A round laser head for robots is closed at the top by this lid, which also brings in water and gas. Take the beam axis and the lid's underside as datum. It drops into a 99.1 mm recess on a ledge of 95 mm bore, and the barrel's rim stands 19 above the ledge. Four M4 screws at radius 41 (15°, 105°, 195°, 285°) pull it onto pillars. A copper aperture, 30 across below and 32 above, passes through with two O-rings; its water groove lies at z = 5.5 to 9.5. Water at 5 bar enters and leaves through M5 fittings on top at radius 38, −60° and −30°. Gas at 25 bar enters likewise at −120° and goes to a 4 mm pipe below, at radius 28. A 26 mm motor at (−23.2, 21.6) reaches up to z = 11. The fibre socket needs four M3 threads at radius 25.5, and a guide rod below, at radius 34 and 60°, needs oiling. Yearly need: 400.

Most of this part is round, so it is turned from 6061-T6 to 99 mm diameter and 15 mm thick, then drilled and tapped. Water would meet bare copper and bare aluminium here, so aperture and lid are both nickel-plated all over.

The bore steps from 32.12 to 30.12 mm. The 0.12 mm of play leaves room for nickel on both walls. The step lets the aperture's lower O-ring pass the water holes without touching them.

Water and gas run in 4.2 mm radial drillings at half height, plugged with M5 screws at the rim. The fittings' threads meet them from above, and water arrives level with the aperture's groove.

A pocket 27 mm across and 12 mm deep clears the motor. It leaves 3 mm of roof and about 2.2 mm of wall to the water bore, the tightest place in the part. The gas pipe sits in a reamed hole 5 mm deep. A plugged 12 mm hole gives access to the guide rod.

The model, in CadQuery:

```python
"""Barrel lid."""

import math
import cadquery as cq

PITCH = {3: 0.5, 5: 0.8}  # ISO 261, coarse
CLEAR = {4: 4.5}  # ISO 273, medium
COUNTERBORE = {4: 7.8}
POINT = 0.6  # height of a 118 degree drill point over its radius
LEAD_IN = 0.3


def polar(radius, *angles):
    return [(radius * math.cos(math.radians(a)), radius * math.sin(math.radians(a))) for a in angles]


def drill(*outline):
    """A stepped drill from corners (diameter, depth), reaching down from the origin and ending in a drill point."""
    d, depth = outline[-1]
    corners = [(0, 0), *[(w / 2, -h) for w, h in outline], (0, -depth - POINT * d / 2)]
    return cq.Workplane("XZ").polyline(corners).close().revolve(360, (0, 0), (0, 1))


def tap(d, depth, pilot_depth=None):
    """A tapped hole with its pilot hole."""
    pilot = d - PITCH[d]
    return drill((d, 0), (d, depth), (pilot, depth), (pilot, pilot_depth or depth + 2 * PITCH[d]))


JACKET_PLAY = 0.12  # leaves room for the nickel on both walls of a water jacket
LAND_STEP = 2  # the O-ring that goes in first is this much smaller, so that no cross hole cuts it
COOLER_D, COOLER = 32, 15  # the aperture's upper diameter, and the length of it that sits in the lid
LID_D, LID_Z, LID = 99, 475, COOLER
FRAME_Z = 410
SCREW_AT = (-29, 0)
GEAR_MODULE = 0.8
PINION_TEETH = 24
WHEEL_TEETH = 32
GEAR_ANGLE = 75
SERVO_AT = tuple(a + b for a, b in zip(SCREW_AT, polar(GEAR_MODULE * (PINION_TEETH + WHEEL_TEETH) / 2, GEAR_ANGLE)[0]))
SERVO_D = 26
SERVO_LENGTH = 70
SERVO_Z = FRAME_Z + 6
GAS_ANGLE = -120
ROBOT_WATER = (-60, -30)
PORT_R = 38
PIPE_R = 28
PIPE_D = 4
PIPE_AT = polar(PIPE_R, GAS_ANGLE)[0]
LID_PLUG_AT, LID_PLUG_D = polar(38.5, 55)[0], 12  # over a guide rod, for oiling
LID_BOLTS = polar(41, 15, 105, 195, 285)
ROBOT_SOCKET_BOLTS = polar(25.5, 0, 90, 180, 270)

wide, narrow = COOLER_D + JACKET_PLAY, COOLER_D - LAND_STEP + JACKET_PLAY
lid = (
    cq.Workplane("XZ")
    .polyline([
        (narrow / 2, 0),
        (LID_D / 2 - 0.5, 0),
        (LID_D / 2, 0.5),
        (LID_D / 2, LID - 0.5),
        (LID_D / 2 - 0.5, LID),
        (wide / 2 + 0.6, LID),
        (wide / 2, LID - 0.6),
        (wide / 2, 5.3),
        (narrow / 2, 4.1),
    ])
    .close()
    .revolve(360, (0, 0), (0, 1))
)

# cross holes for water and gas, each with a port in the top
water_depth = (LID_D - COOLER_D) / 2 + 0.5
gas_depth = LID_D / 2 - PIPE_R + 1
for angle, depth in [(ROBOT_WATER[0], water_depth), (ROBOT_WATER[1], water_depth), (GAS_ANGLE, gas_depth)]:
    cross_hole = (
        tap(5, 5.5, depth)
        .rotate((0, 0, 0), (0, 1, 0), 90)
        .translate((LID_D / 2, 0, LID / 2))
        .rotate((0, 0, 0), (0, 0, 1), angle)
    )
    lid = lid.cut(cross_hole)
for x, y in polar(PORT_R, GAS_ANGLE, *ROBOT_WATER):
    lid = lid.cut(tap(5, 5.3).translate((x, y, LID)))

# reamed hole for the gas pipe, from below
reamed = PIPE_D + 0.03
pipe_hole = drill(
    (reamed + 2 * LEAD_IN, 0),
    (reamed, LEAD_IN),
    (reamed, 5),
    (3.8, 5),
    (3.8, 5.6),
    (3.3, 5.6 + POINT * (3.8 - 3.3) / 2),
    (3.3, 7),
)
lid = lid.cut(pipe_hole.rotate((0, 0, 0), (1, 0, 0), 180).translate((*PIPE_AT, 0)))

# pocket for the servo, from below
lid = lid.cut(
    cq.Workplane("XY").center(*SERVO_AT).circle((SERVO_D + 1) / 2).extrude(SERVO_Z + SERVO_LENGTH + 1 - LID_Z)
)

top = cq.Workplane("XY", origin=(0, 0, LID))
lid = lid.copyWorkplane(top).pushPoints([LID_PLUG_AT]).hole(LID_PLUG_D)
lid = lid.copyWorkplane(top).pushPoints(LID_BOLTS).cboreHole(CLEAR[4], COUNTERBORE[4], 4.4)
for x, y in ROBOT_SOCKET_BOLTS:
    lid = lid.cut(tap(3, 6.8).translate((x, y, LID)))

result = lid
```
